Carries and wags the plush ball tail of a toy, of which 100,000 are made a year. Datum: the upright pivot axis and the middle height of the slot in the shell.
- Pivot: an ABS spigot of 6 mm, hanging from a shoulder 2.15 mm above the datum to 8.15 mm below it. A flanged screw closes its end.
- Drive: a wire eye, 4.7 mm inside and 1.2 mm thick, 2.8 mm below the datum height, on a 9 mm lever square to the tail. Swing ±20°.
- The staff leaves through a slot about 19 mm wide and 4.6 mm high. Its upper edge lies 8 to 10 mm behind the pivot, its lower edge 11 to 13 mm. The slot is open below until the lower half of the shell closes it.
- Tail: a 26 mm ball of 1 mm plush in two halves, its centre 37 mm behind the pivot, with loose filling.
- A child may pull the tail with 90 N, or push it up or down. The cover must not come off.

The slot leaves 4.6 mm of height, which would suit a staff of 4 mm. The staff is 6 mm thick, so the slot must reach 2 mm lower. The slot's edges then catch it after 0.3 mm when the tail is pushed up or down. That spares the pivot the bending, but levers the hub along it with up to 240 N. At 8 mm wide it clears the slot's sides at full swing, and 90 N in line gives only 2 MPa.

A staff of 4 mm would fail when the ball is pushed up with 90 N: 27 mm beyond the slot's edge, that bends an 8 × 4 mm section with 114 MPa, over twice what moist nylon bears, and a snapped staff would free a ball small enough to choke on. Staff and ring are therefore 6 mm thick, in PA6 with 30% glass: that gives 51 MPa, about half of its moist strength. The added 2 mm lie underneath, and the lever stays 4 mm thick, so that the shoulder and the wire keep their heights.

The shell's designer is asked to let the lower half close the slot 2 mm lower. The plush's designer is asked to let the openings for the staff reach 2 mm lower, and to set the ball 1 mm lower, so that the ring stays in its middle. The datum stays at the middle of the 4.6 mm slot.

At 6.6 mm high, the slot would let a small finger in beside the wagging staff. A round web on the hub, 24 mm wide and 1.5 mm thick, therefore reaches into the slot and leaves less than 3 mm open above and below it. It turns clear of the slot's inner corners, which lie 12.4 mm from the pivot.

A plain end could slip out of the cloth. The staff therefore ends in a ring of 23.2 mm that fills the ball, and the cover closes behind it round the narrow staff. The ring is 3 × 6 mm in section. A pull at one point of its far side would bend it with about 32 MPa, a third of its moist strength. Moulded from the hub's end, it has its weld line there, which may halve that strength; the cover spreads the pull, but this is the place to test.

The hub reaches down to give a 10 mm bearing on the spigot. PA6 is tough and runs well on ABS; with glass it wears the spigot faster, so that wear must be tested too. A short pin under the lever takes the wire's eye and a flanged screw.

The part in CadQuery (millimetres):

```python
"""Tail staff. It ends in a ring that fills the tail's cover and is stitched into its seam. The edges of the shell's slot take a push up or down.
The pivot is the z axis, the tail points to +y, and the datum, the middle height of the 4.6 mm slot, is at z = TAIL_Z."""

import math
import cadquery as cq

TAIL_Z = 106
TAIL_LEVER = 9
CLOTH = 1                                   # backing and pile of 500 g/m2 plush as one sheet
TAIL_D, TAIL_OUT = 26, 37
DRAFT = 1
FINE_DRAFT = 0.5
PLAY = 0.25
LEAD = 0.3
PILOT = 1.8
SPIGOT_D = 4.4
WIRE_SEAT = 1.6
STAFF_W = 8
STAFF_T = 6                                 # in PA6-GF30; 4 would break when the ball is pushed up
TAIL_LEVER_T = 4                            # its underside lies just above the wire
SHUTTER_D, SHUTTER_T = 24, 1.5              # a web that keeps fingers out of the slot
TAIL_SPIGOT_D = 6
TAIL_HUB = (98, TAIL_Z + TAIL_LEVER_T / 2)


def cone(wide, narrow, root, tip, place=(0, 0)):
    return cq.Solid.makeCone(wide / 2, narrow / 2, abs(tip - root), cq.Vector(*place, root), cq.Vector(0, 0, tip - root))


def drafted(d, root, tip, place=(0, 0), draft=FINE_DRAFT):
    """A round boss or hole along z, d wide at the root and drafted toward the tip."""
    end = d - 2 * abs(tip - root) * math.tan(math.radians(draft))
    return cone(d, end, root, tip, place)


def rib(width, length, root, tip, place, corner=0):
    """A rectangular rib along z, drafted toward the tip."""
    section = cq.Sketch().rect(width, length)
    if corner:
        section = section.vertices().fillet(corner).reset()
    seat = cq.Plane(origin=(*place, root), xDir=(1, 0, 0), normal=(0, 0, tip - root))
    return cq.Workplane(seat).placeSketch(section).extrude(abs(tip - root), taper=DRAFT)


pin, under, low = (-TAIL_LEVER, 0), TAIL_Z - TAIL_LEVER_T / 2, TAIL_HUB[1] - STAFF_T
ring, hub = math.sqrt((TAIL_D / 2 - CLOTH) ** 2 - (STAFF_T / 2) ** 2), TAIL_SPIGOT_D + 3.4

staff = (
    # drafted both ways from the lever's underside, where the mould parts
    rib(STAFF_W, TAIL_OUT, under, TAIL_HUB[1], (0, TAIL_OUT / 2))
    .union(rib(STAFF_W, TAIL_OUT, under, low, (0, TAIL_OUT / 2)))
    .union(drafted(2 * ring, under, TAIL_HUB[1], (0, TAIL_OUT)))
    .union(drafted(2 * ring, under, low, (0, TAIL_OUT)))
    .cut(drafted(2 * ring - 6, TAIL_HUB[1], low, (0, TAIL_OUT), draft=DRAFT))
    .union(drafted(SHUTTER_D, under, under + SHUTTER_T))
    .union(rib(TAIL_LEVER + 3.5, 7, under, TAIL_HUB[1], (-TAIL_LEVER / 2 - 1.75, 0), corner=3.4))
    .union(drafted(hub + 1, under, TAIL_HUB[1]))
    .union(drafted(hub, under, TAIL_HUB[0]))
    .union(drafted(SPIGOT_D, under, under - WIRE_SEAT, pin))
    .cut(drafted(PILOT, under - WIRE_SEAT, TAIL_HUB[1], pin))
)

bore = TAIL_SPIGOT_D + PLAY
staff = (
    staff
    .cut(drafted(bore, TAIL_HUB[1], TAIL_HUB[0]))
    .cut(cone(bore + 2 * LEAD, bore - LEAD, TAIL_HUB[1], TAIL_HUB[1] - 1.5 * LEAD))
)

result = staff
```
